Please design the bracket that hangs a wheel rocker under the deck of a delivery robot. There is one on each side, 1,600 a year.

Datum is the centre of the rocker's pin. The deck's flat underside is 60 mm above it. The pin is 12 mm g6, and its circlip grooves start 25.1 mm either side of the middle. The rocker with its bush flanges is 32.5 mm wide. It swings up to 8 degrees, and its highest point is about 20 mm above the pin.

A 10 mm locking pin enters from the outboard side, 62 mm ahead of the datum and 6 mm above it. Its end stands 8 mm out of the cheek's inner face. Its solenoid has two M3 screws, 16 mm above and below that pin. The tyre's inner face is 34 mm outboard of the rocker's middle.

Loads: 900 N upward at the pin, including knocks, and 180 N sideways. Up to 610 N of the 900 N comes from the tyre, whose middle is 57 mm outboard of the rocker's, and the side load acts at the floor, 140 mm below the pin. The locking pin takes 640 N.

Two cheeks joined by a flat back are a channel, so I saw 96 mm lengths of 6061-T6 channel, 50 wide, 76 high and 8.5 thick when finished, and mill, drill, ream and tap them. The outside fits between the circlips with 0.1 mm a side, and the inside of 33 mm leaves the rocker 0.5 mm in all. As extruded, a channel's open end can stray by half a millimetre, which would use up both gaps. So the section, which needs a die of its own, is ordered with 1 mm more on both faces of each cheek, and these are milled to 50 mm +0/-0.1 outside and 33 mm +0.1/-0 inside. The pin's two holes are reamed in line to 12 H7.

A central load would bear on the cheeks with 900/(2 x 12 x 8.5) = 4.4 MPa. But the tyre and the side load also tilt the rocker, with 610 x 57 + 180 x 140 = 60,000 N mm. Over the 41.5 mm between the cheeks' middles, that puts 1,445 N more on the outboard cheek, whose hole then bears (450 + 1,445)/(12 x 8.5) = 18.6 MPa. That is still little for 6061-T6, which yields at about 240 MPa. The side load bends one cheek at its root by 180 x 51.5/(96 x 8.5²/6) = 8 MPa. The locking pin's 640 N gives 7.5 MPa on average in its hole and, as the pin stands out beyond one cheek, about 55 MPa at the hole's inner edge.

Both cheeks have the lock's hole and threads, so one part serves either side of the robot. Four M6 threads in the back take screws from above the deck, and two dowel holes place the bracket so that both rockers run parallel. Pin and lock holes have 0.5 mm lead-ins.

The part in build123d (millimetres):

```python
"""Rocker bracket. A length of channel, drawn on its back. Either cheek takes the lock, so it serves both sides.

The origin is the middle of the face against the deck; z points down from the deck, and -x is ahead.
The brief's datum, the centre of the rocker's pin, lies at (28, 0, 60).
"""

from build123d import *

SIDES = (-1, 1)  # left, right


def pairs(*points):
    """Each point and its mirror image across y = 0."""
    return [(x, side * y) for x, y in points for side in SIDES]


def fours(x, y):
    return pairs((-x, y), (x, y))


DECK_LOW = 200
DOWEL_D = 6
ROCKER_X = -65
ROCKER_Z = 140
ROCKER_PIN = 12
LEAD_IN = 0.5
LOCK_X, LOCK_D, LOCK_GAP = -127, 10, 1
LOCK_Z = ROCKER_Z + LOCK_GAP + LOCK_D / 2
CLEVIS_X, CLEVIS_L, CLEVIS_W, CLEVIS_H, CLEVIS_WALL = -93, 96, 50, 76, 8.5  # leaves 0.5 beside the flanges of the bushes
CLEVIS_SCREWS, CLEVIS_DOWELS = fours(24, 9), [(-40, 0), (40, 0)]
LATCH_SCREW = 16


def facing(point, direction):
    """The place whose z axis points that way: a screw's head lies on this side."""
    return Location(Plane(point, z_dir=direction))


def circles(*groups):
    """A sketch of holes: each group is a diameter and its places."""
    with BuildSketch() as holes:
        for d, places in groups:
            with Locations(*places):
                Circle(d / 2)
    return holes.sketch


CHEEK_HOLES = {ROCKER_PIN: (ROCKER_X - CLEVIS_X, DECK_LOW - ROCKER_Z), LOCK_D: (LOCK_X - CLEVIS_X, DECK_LOW - LOCK_Z)}
CHEEK_TAPS = [(LOCK_X - CLEVIS_X, DECK_LOW - LOCK_Z + way * LATCH_SCREW) for way in SIDES]

with BuildPart() as bracket:
    Box(CLEVIS_L, CLEVIS_W, CLEVIS_H, align=(Align.CENTER, Align.CENTER, Align.MIN))
    with Locations((0, 0, CLEVIS_WALL)):
        Box(CLEVIS_L, CLEVIS_W - 2 * CLEVIS_WALL, CLEVIS_H, align=(Align.CENTER, Align.CENTER, Align.MIN), mode=Mode.SUBTRACT)
    for d, (x, z) in CHEEK_HOLES.items():
        with Locations(*[facing((x, side * CLEVIS_W / 2, z), (0, side, 0)) for side in SIDES]):
            CounterSinkHole(d / 2, d / 2 + LEAD_IN, counter_sink_angle=90)
    with BuildSketch(Plane.XZ):
        add(circles((3, CHEEK_TAPS)))
    extrude(amount=CLEVIS_W / 2, both=True, mode=Mode.SUBTRACT)
    with BuildSketch():
        add(circles((6, CLEVIS_SCREWS), (DOWEL_D + 0.1, CLEVIS_DOWELS)))
    extrude(amount=CLEVIS_WALL, mode=Mode.SUBTRACT)

result = bracket.part
```
